A compressor cabinet needs a base, 1,000 x 1,280 mm, that raises its floor 95 mm above a skid's deck; 200 are built a year. From its near left corner (x right, y away), M16 bolts with 30 mm washers enter the deck at x 58 and 942, y 90 and 1,190; six rubber mounts, rated at 1.2 kN each, stand at x 470.5 and 749.5, y 253 and 494, and at x 565 and 755, y 1,012, each on two M8 screws 96 mm apart along y; an oil separator has three M8 bolts on a 170 mm radius round x 230, y 980. Box beams cross beneath the floor at y 373 and 760, M6 screws hold posts and switchgear at fourteen points, twelve M6 pegs locate the wall panels, and nobody can reach underneath after installation. A cable runs under the floor from the switchgear's M20 gland, which hangs down at x 234, y 467.5, to a second M20 gland in the right wall at the same y, 35 mm above the deck. Two M6 screws take earth lugs: one on the floor at x 905.5, y 414, the other on the near wall at x 40, 18 mm below the floor's top.

Since the underside is closed off by the deck, everything must be fastened from above. I make the base as one pan of 4 mm S235, laser-cut and bent, and paint it after its beams and threaded pads are welded on.

Flanges 95 mm high stand on the deck along all four sides. On the left and right they turn in as lips 80 mm wide, which hold the M16 bolts 58 mm from the edge and leave 7 mm beyond the washer. A 38 mm hole in the floor over each bolt lets bolt, washer and socket through. The near and far flanges need no lip, as no bolt stands there.

Fifteen 9 mm holes serve the mounts and the separator. Fourteen of 8.7 mm take press-in M6 nuts for posts and switchgear. The pegs only locate panels, so they screw into the sheet itself, where 4 mm gives four turns. The two earth screws do the same, and the sheet under their lugs stays free of paint.

The switchgear's gland hangs through a 34 mm hole in the floor. Its cable must be clamped before the switchgear is set down, as the gland is out of reach afterwards. The second gland sits in a 20.5 mm hole in the right flange, and its nut goes on before the base is set on the deck.

The part in build123d (millimetres):

```python
"""Plinth. The solid's origin is the middle of the floor's top face, so the near left corner lies at x -500, y -640.
The constants give places on the skid, where that corner is at x 10, y 360 and the deck at z 125."""

from collections import namedtuple
from itertools import pairwise
from build123d import *

DECK_Z = 125
CAB_X, CAB_Y, CAB_W, CAB_L = 510, 1000, 1000, 1280
FLOOR_Z = 220
EAVE_Z = 1365
SHEET_T = 1.5
PLINTH_T = 4
CORNER_GAP = 0.5
PLINTH_LIP, PLINTH_BOLT_GRID = 80, (884, 1100)
POST_W = 125
MID_POST_W = 80
WALL_D = 30
SCREW_IN = 18
TAB_AT = 65
PANEL_GAP, PANEL_TOP_GAP = 3, 6
HEADER_Z = 1213
CONSOLE_Z = 1116
END_BAY, SIDE_BAY = CAB_W - 2 * POST_W, (CAB_L - 2 * POST_W - MID_POST_W) / 2
Panel = namedtuple("Panel", "w h latches")  # latches: how far apart the two latches, and the two pegs, stand
END_PANEL = Panel(END_BAY - 2 * PANEL_GAP, HEADER_Z - PANEL_TOP_GAP - FLOOR_Z, 356)
SIDE_PANEL = Panel(SIDE_BAY - 2 * PANEL_GAP, EAVE_Z - PANEL_GAP - FLOOR_Z, 250)
DOOR = Panel(SIDE_PANEL.w, CONSOLE_Z - PANEL_TOP_GAP - FLOOR_Z, 250)
AXIS_X, ISOLATOR_H, ISOLATOR_PITCH = 620, 60, 96
MOTOR_H, MOTOR_FEET, MOTOR_FOOT_C, MOTOR_FOOT_T = 180, (279, 241), 121, 22  # IEC 180M feet
MOTOR_Y = 975
AXIS_Z = FLOOR_Z + ISOLATOR_H + MOTOR_H
BELL_L = 215
SUCTION_WALL = 60
FOOT_AT = (50, 122, -100)
AIR_END_FOOT_SPAN = 190
SEP_X = 240
SEP_Y = 1340
SEP_FOOT_R = 170
CLEAR = {4: 4.5, 5: 5.5, 6: 6.6, 8: 9, 10: 11, 12: 13.5, 16: 17.5}
CLINCH_HOLE = 8.7
X, Y, Z = Vector(1, 0, 0), Vector(0, 1, 0), Vector(0, 0, 1)
HOME, FLIP = Location(), Rot(180, 0, 0)


def at(origin, z=Z, x=None):
    """A place whose z axis, and x axis if given, point as named."""
    return Location(Plane(origin=origin, z_dir=z, x_dir=x or (Y if abs(z.X) > 0.99 else X - z * z.X)))


def facing(origin, out):
    """A place on a wall: z out of it, y upward."""
    return at(origin, out, Z.cross(out))


def raised(places, height):
    return [p * Pos(0, 0, height) for p in places]


def far_side(places, t):
    """The same places on the far side of a sheet, pointing away from it."""
    return [p * FLIP for p in raised(places, -t)]


def on(frames, places):
    return [f * p for f in frames for p in places]


def seen_from(frame, places):
    return on([frame.inverse()], places)


def grid(dx, dy, place=HOME):
    """The corners of a rectangle, or the ends of a line if one side is 0."""
    return [place * Pos(x, y) for x in sorted({-dx / 2, dx / 2}) for y in sorted({-dy / 2, dy / 2})]


def circle(d, count, place=HOME, start=45):
    return [place * Rot(0, 0, start + 360 * k / count) * Pos(d / 2, 0) for k in range(count)]


CAB_X0, CAB_X1, CAB_Y0, CAB_Y1 = CAB_X - CAB_W / 2, CAB_X + CAB_W / 2, CAB_Y - CAB_L / 2, CAB_Y + CAB_L / 2
PLINTH = Pos(CAB_X, CAB_Y, FLOOR_Z)
PLINTH_HOLES = grid(*PLINTH_BOLT_GRID, Pos(CAB_X, CAB_Y, DECK_Z))
POSTS = [Pos(x, y, FLOOR_Z) * Rot(0, 0, 90 * k) for k, (x, y) in enumerate([(CAB_X0, CAB_Y0), (CAB_X1, CAB_Y0), (CAB_X1, CAB_Y1), (CAB_X0, CAB_Y1)])]
MID_POSTS = [Pos(CAB_X0, CAB_Y, FLOOR_Z) * Rot(0, 0, -90), Pos(CAB_X1, CAB_Y, FLOOR_Z) * Rot(0, 0, 90)]
POST_TABS, MID_POST_TABS = [Pos(TAB_AT, SCREW_IN), Pos(SCREW_IN, TAB_AT) * Rot(0, 0, -90)], [Pos(0, SCREW_IN)]
POST_FEET = on(POSTS, POST_TABS) + on(MID_POSTS, MID_POST_TABS)
BAY_Y = [CAB_Y + side * (SIDE_BAY + MID_POST_W) / 2 for side in (-1, 1)]
FRONT_AT, REAR_AT, DOOR_AT = facing((CAB_X, CAB_Y0, FLOOR_Z), -Y), facing((CAB_X, CAB_Y1, FLOOR_Z), Y), facing((CAB_X0, BAY_Y[0], FLOOR_Z), -X)
SIDES_AT = [facing((CAB_X0, BAY_Y[1], FLOOR_Z), -X), *(facing((CAB_X1, y, FLOOR_Z), X) for y in BAY_Y)]
PANELS = [(FRONT_AT, END_PANEL), (REAR_AT, END_PANEL), (DOOR_AT, DOOR), *((p, SIDE_PANEL) for p in SIDES_AT)]


def peg_holes(panel):
    return grid(panel.latches, 0, at((0, 0, -SCREW_IN), Y))


PEGS = [place * p for place, panel in PANELS for p in peg_holes(panel)]
MOTOR = Pos(AXIS_X, MOTOR_Y, AXIS_Z)
AIR_END = MOTOR * Pos(0, BELL_L + SUCTION_WALL, 0)
MOTOR_FOOT_HOLES = grid(*MOTOR_FEET, Pos(0, -MOTOR_FOOT_C - MOTOR_FEET[1] / 2, -MOTOR_H))
AIR_END_FOOT = AIR_END * Pos(FOOT_AT)
AIR_END_MOUNTS = grid(AIR_END_FOOT_SPAN, 0, Pos(0, 0, -MOTOR_H - FOOT_AT[2]))
ISOLATORS = raised(on([MOTOR], MOTOR_FOOT_HOLES) + on([AIR_END_FOOT], AIR_END_MOUNTS), -ISOLATOR_H)
ISOLATOR_HOLES = on(ISOLATORS, grid(0, ISOLATOR_PITCH))
SEP_FEET = circle(2 * SEP_FOOT_R, 3, Pos(SEP_X, SEP_Y, FLOOR_Z), 0)
BAY_W = 460
BAY_H = 885
BAY_D = 240
BACKPLATE_T = 2.5
SPACER_L = 12
BAY = facing((CAB_X0 + WALL_D + 5 + BAY_D, BAY_Y[0], FLOOR_Z + BAY_H / 2), X)
BAY_HOLES = grid(BAY_W - 80, 120, at((0, -BAY_H / 2, -150), Y))
BAY_WALL = BAY * Pos(0, 0, -SHEET_T) * Rot(0, 180, 0)
GEAR = BAY_WALL * Pos(0, 0, SPACER_L + BACKPLATE_T)
Unit = namedtuple("Unit", "w h d x y")  # a device on a mounting plate
SHORT_RAILS = [Pos(-124, 270), Pos(-105, -358)]
TERMINAL_BLOCK, SIGNAL_BLOCK, BRIDGED_BLOCK = ((w, 48, 40) for w in (24, 50, 36))
FAN_BLOCK, CONSOLE_BLOCK, DRYER_BLOCK = (Unit(*size, x, SHORT_RAILS[k].position.Y) for size, x, k in ((TERMINAL_BLOCK, -143, 0), (SIGNAL_BLOCK, -105, 0), (TERMINAL_BLOCK, -105, 1)))
SMALL_GLAND_D = 20
FLOOR_GLAND = GEAR * at((DRYER_BLOCK.x, -BAY_H / 2, 25), -Y)
PLINTH_GLAND = at((CAB_X1, FLOOR_GLAND.position.Y, DECK_Z + 35), X)
EARTH_STUD = facing((CAB_X0 + 40, CAB_Y0, FLOOR_Z - 18), -Y)
MOTOR_EARTH = Pos(MOTOR_FEET[0] / 2 + 26, -MOTOR_FOOT_C - 80, MOTOR_FOOT_T - MOTOR_H)
STRAP_ENDS = [MOTOR * MOTOR_EARTH, MOTOR * MOTOR_EARTH * Pos(130, 0, -MOTOR_FOOT_T - ISOLATOR_H)]  # a strap bridges the rubber mounts
PLINTH_NUTS = far_side(POST_FEET + on([BAY], BAY_HOLES), PLINTH_T)
CUT = Mode.SUBTRACT


def rod(d, start, end, *places, mode=Mode.ADD):
    """A cylinder along the z of each place."""
    with Locations(*raised(places or [HOME], (start + end) / 2)):
        Cylinder(d / 2, end - start, mode=mode)


def bore(d, start, end, *places):
    rod(d, start, end, *places, mode=CUT)


def pierce(d, *places):
    """Holes through the sheet that lies at each place."""
    bore(d, -8, 8, *places)


def block(x, y, z, place=HOME, mode=Mode.ADD):
    """A box; each size is a range, or a length about the middle."""
    spans = [s if isinstance(s, tuple) else (-s / 2, s / 2) for s in (x, y, z)]
    with Locations(place * Pos(*(sum(s) / 2 for s in spans))):
        Box(*(abs(b - a) for a, b in spans), mode=mode)


def bend_radius(t):
    return t if t < 6 else 1.25 * t


def folded(line, t, start, end, plane=Plane.XY):
    """Sheet folded along a line, with the metal on its left."""
    near = [Vector(p) for p in line]
    left = [Z.cross((b - a).normalized()) for a, b in pairwise(near)]
    far = [p + (m + n) * (t / (1 + m.dot(n))) for p, m, n in zip(near, [left[0], *left], [*left, left[-1]])]
    with BuildSketch(plane.offset(start)) as section:
        Polygon(*near, *far[::-1], align=None)
        for a, b, (m, n) in zip(near[1:], far[1:], pairwise(left)):
            outer, inner = (a, b) if m.cross(n).Z > 0 else (b, a)
            fillet(section.vertices().sort_by_distance(inner)[0], bend_radius(t))
            fillet(section.vertices().sort_by_distance(outer)[0], bend_radius(t) + t)
    extrude(section.sketch, end - start, dir=plane.z_dir)


def relief(t):
    """How far a bend ends short of a box's corner."""
    return bend_radius(t) + t + 0.5


def tray(w, h, depth, t, place=HOME, lips=(0, 0)):
    """A pan with its face on z = 0 and four flanges below. Lips (on the x sides, on the y sides) turn in, or out if negative."""
    for turn, span, length, lip, short in ((0, w, h, lips[0], t + CORNER_GAP), (90, h, w, lips[1], 0)):
        side = place * Rot(0, 0, turn)
        half = [(span / 2 - lip, -depth)] * bool(lip) + [(span / 2, -depth), (span / 2, 0)]
        folded(half + [(-x, z) for x, z in half[::-1]], t, relief(t) - length / 2, length / 2 - relief(t), Plane(side * Rot(90, 0, 0)))
        for s in (-1, 1):
            block((s * span / 2, s * (span / 2 - t)), length - 2 * short, (relief(t) * any(lips) - depth, -relief(t)), side)


with BuildPart() as part:
    tray(CAB_W, CAB_L, FLOOR_Z - DECK_Z, PLINTH_T, lips=(PLINTH_LIP, 0))
    pierce(CLEAR[16], *seen_from(PLINTH, PLINTH_HOLES))
    pierce(38, *grid(*PLINTH_BOLT_GRID))  # for the socket wrench
    pierce(SMALL_GLAND_D + 14, *seen_from(PLINTH, [FLOOR_GLAND]))  # the switchgear's cable gland hangs through
    for d, places in ((6, [*PEGS, EARTH_STUD, STRAP_ENDS[1]]), (CLINCH_HOLE, PLINTH_NUTS), (CLEAR[8], ISOLATOR_HOLES + SEP_FEET), (SMALL_GLAND_D + 0.5, [PLINTH_GLAND])):
        pierce(d, *seen_from(PLINTH, places))

result = part.part
```
